The axle joins a robot's 100 mm wheel to a floating coupling and runs in two ball bearings. Positions in mm along the axle, outward positive, from the body's wall.

1. Bearings 6802, bore 15, occupy -16 to -11 and 5 to 10. The axle must fix both inner rings against each other.
2. The coupling's plastic disc has its outer face at -16.7, with a slot 4.05 wide and 3 deep across it, chamfered 0.3 at its mouth. The motor's 6 mm shaft ends at -18, on the same line.
3. A circlip at 11.5 to 12.8 leaves a free circle of 16.4 for the axle.
4. The wheel's hub has a 10 mm bore from 41 to 71, with a keyway 3 wide and 1.4 deep. It must be clamped endways from outside.
5. Load: 192 N across the axle, anywhere from 28 to 58, as the ground contact wanders along the mecanum wheel's slanted rollers; 1.0 N m peak torque, and with it 20 N endways at the wheel's rim, 50 from the axle's line.
6. Indoors, dry; 20 pieces a year.

Bearings and hub need close, concentric seats, so the axle is turned from C45 and its three seats are ground between centres. Undercuts at the shoulders let the grinding wheel run out.

A 17 mm collar, 16 mm long, stands between the bearings, and each is pressed against one side of it. Beyond them, toward the wheel, the shank is 13 mm, 1.7 mm clear of the circlip. There load and thrust give at most (192 x 48 + 20 x 50) / 216 = 47 MPa, and in the 9.6 mm undercut at the hub (192 x 17 + 20 x 50) / 87 = 49 MPa. This bending reverses at every turn of the wheel, so fatigue sets the limit: C45 bears about 250 MPa where it is smooth, and 250 / 2.5 = 100 MPa at a sharp undercut.

The hub sits on a 9.99 mm seat against the shank's shoulder, driven by a 3 x 16 mm key. The axle ends 0.5 mm inside the hub's face, so a washer under an M4 screw in the end clamps the hub and not the axle.

At the motor's end a 4 mm tenon, 3 mm high, fits the disc. A 9 mm recess clears the motor's shaft and puts the grinding centre below the tenon's root. Two lugs remain, which press on the disc with about 12 MPa at peak torque. The finish is blackening.

The model, in build123d:

```python
"""Wheel axle. Its tenon lies in the coupling's disc, a bearing is pressed against each side of its collar, and a key drives the hub. It has a centre in each end."""

import math
from build123d import *

LOW = Align.CENTER, Align.CENTER, Align.MIN
HIGH = Align.CENTER, Align.CENTER, Align.MAX
SHEET = 2
WIDTH = 300
TRACK = 318
NOTCH_D = 32
NOTCH_Y = WIDTH / 2 - NOTCH_D
SPACER_L = 44
WHEEL_FACE = SPACER_L / 2 + SHEET
PILOT_L = 26
HUB_BORE = 10
HUB_T = 4
HUB_KEY = (16, 3)
KEY_IN_AXLE = 1.8
WELL_Y = NOTCH_Y - SHEET
AXLE_BEARING = BEARING_BORE, BEARING_D, BEARING_W = 15, 24, 5  # 6802
INNER_BEARING_Z, BEARING_SPAN = -16, 21
OUTER_BEARING_Z = INNER_BEARING_Z + BEARING_SPAN
JOURNAL_PRESS = 0.01
HUB_PLAY = 0.01
COLLAR_D, SHANK_D, AXLE_LEAD, UNDERCUT = 17, 13, 0.3, (1, 0.2)  # the undercut at a ground shoulder: wide, deep
HUB_Z = TRACK / 2 - WELL_Y + WHEEL_FACE - PILOT_L
AXLE_END = HUB_Z + PILOT_L + HUB_T - 0.5  # short of the hub's face, so that the centre screw clamps the hub
HUB_KEY_Z = HUB_Z + 2 + HUB_KEY[0] / 2
CENTRE_TAP, CENTRE_DRILL = 13, 16  # depths
CENTRE_ANGLE, WHEEL_CENTRE, MOTOR_CENTRE = 60, (6.7, 4.3, 3.2), (4.25, 2, 4.3)  # DIN 332 D M4 and A 2 x 4.25: mouth, bore, its depth
CENTRE_ROOM, CENTRE_SUNK = 9, 3.5  # the motor's end is sunk under the tenon's root, and clears the grinder's centre and the motor's shaft
SHIM_Z = OUTER_BEARING_Z + BEARING_W
MOTOR_BACK = 39
OLDHAM_Z = 7
OLDHAM_HUB = 7.5
OLDHAM_DISC = 7.6
OLDHAM_GAP = 0.2
TENON_W = 4
TENON_H = 3
TENON_D = 14.5
DISC_Z = OLDHAM_Z + OLDHAM_HUB + OLDHAM_GAP
AXLE_FACE = DISC_Z + OLDHAM_DISC + OLDHAM_GAP - MOTOR_BACK


def drilled(diameter, depth):
    """The room of a blind hole that runs down from z = 0 and ends in the drill's point."""
    with BuildPart() as hole:
        Cylinder(diameter / 2, depth, align=HIGH)
        with Locations((0, 0, -depth)):
            Cone(0, diameter / 2, diameter / 2 / math.tan(math.radians(59)), align=HIGH)
    return hole.part


def centre_depth(mouth):
    """From a centre's mouth to the tip of its cone."""
    return mouth / 2 / math.tan(math.radians(CENTRE_ANGLE / 2))


def centre_hole(mouth, bore, depth):
    """The room of a centre that runs down from z = 0."""
    with BuildPart() as hole:
        Cone(0, mouth / 2, centre_depth(mouth), align=HIGH)
        add(drilled(bore, depth))
    return hole.part


def axle_steps(stock=0):
    """Diameter, start and end of the axle's steps, from the motor's side; stock lies on the three that are ground."""
    journal, seat = BEARING_BORE + JOURNAL_PRESS + stock, HUB_BORE - HUB_PLAY + stock
    places = [AXLE_FACE - TENON_H, AXLE_FACE, INNER_BEARING_Z + BEARING_W, OUTER_BEARING_Z, SHIM_Z, HUB_Z, AXLE_END]
    return list(zip((TENON_D, journal, COLLAR_D, journal, SHANK_D, seat), places, places[1:]))


def axle_undercuts():
    """Diameter and start of the undercut at each ground shoulder."""
    wide, deep = UNDERCUT
    return [(BEARING_BORE - 2 * deep, INNER_BEARING_Z + BEARING_W - wide), (BEARING_BORE - 2 * deep, OUTER_BEARING_Z), (HUB_BORE - 2 * deep, HUB_Z)]


with BuildPart() as axle:
    for diameter, start, end in axle_steps():
        with Locations((0, 0, start)):
            Cylinder(diameter / 2, end - start, align=LOW)
    rims = axle.edges().filter_by(GeomType.CIRCLE).group_by(Axis.Z)
    chamfer([rims[k].sort_by(SortBy.RADIUS)[-1] for k in (0, 4, 6)], AXLE_LEAD)
    chamfer(rims[1].sort_by(SortBy.RADIUS)[-1], UNDERCUT[1])
    for diameter, start in axle_undercuts():
        with BuildSketch(Plane.XY.offset(start)):
            Circle(COLLAR_D / 2)
            Circle(diameter / 2, mode=Mode.SUBTRACT)
        extrude(amount=UNDERCUT[0], mode=Mode.SUBTRACT)
    with Locations((0, 0, AXLE_FACE)), GridLocations(TENON_W + TENON_D, 0, 2, 1):
        Box(TENON_D, TENON_D, TENON_H, align=HIGH, mode=Mode.SUBTRACT)
    with Locations(Pos(0, 0, AXLE_FACE - TENON_H) * Rot(180, 0, 0)):
        Cylinder(CENTRE_ROOM / 2, CENTRE_SUNK, align=HIGH, mode=Mode.SUBTRACT)
        with Locations((0, 0, -CENTRE_SUNK)):
            add(centre_hole(*MOTOR_CENTRE), mode=Mode.SUBTRACT)
    with BuildSketch(Plane((0, HUB_BORE / 2 - KEY_IN_AXLE, HUB_KEY_Z), x_dir=(0, 0, 1), z_dir=(0, 1, 0))):
        SlotOverall(*HUB_KEY)
    extrude(amount=HUB_KEY[1], mode=Mode.SUBTRACT)
    with Locations((0, 0, AXLE_END)):
        Cylinder(2, CENTRE_TAP, align=HIGH, mode=Mode.SUBTRACT)  # M4
        add(drilled(3.3, CENTRE_DRILL), mode=Mode.SUBTRACT)
        add(centre_hole(*WHEEL_CENTRE), mode=Mode.SUBTRACT)

result = axle.part
```
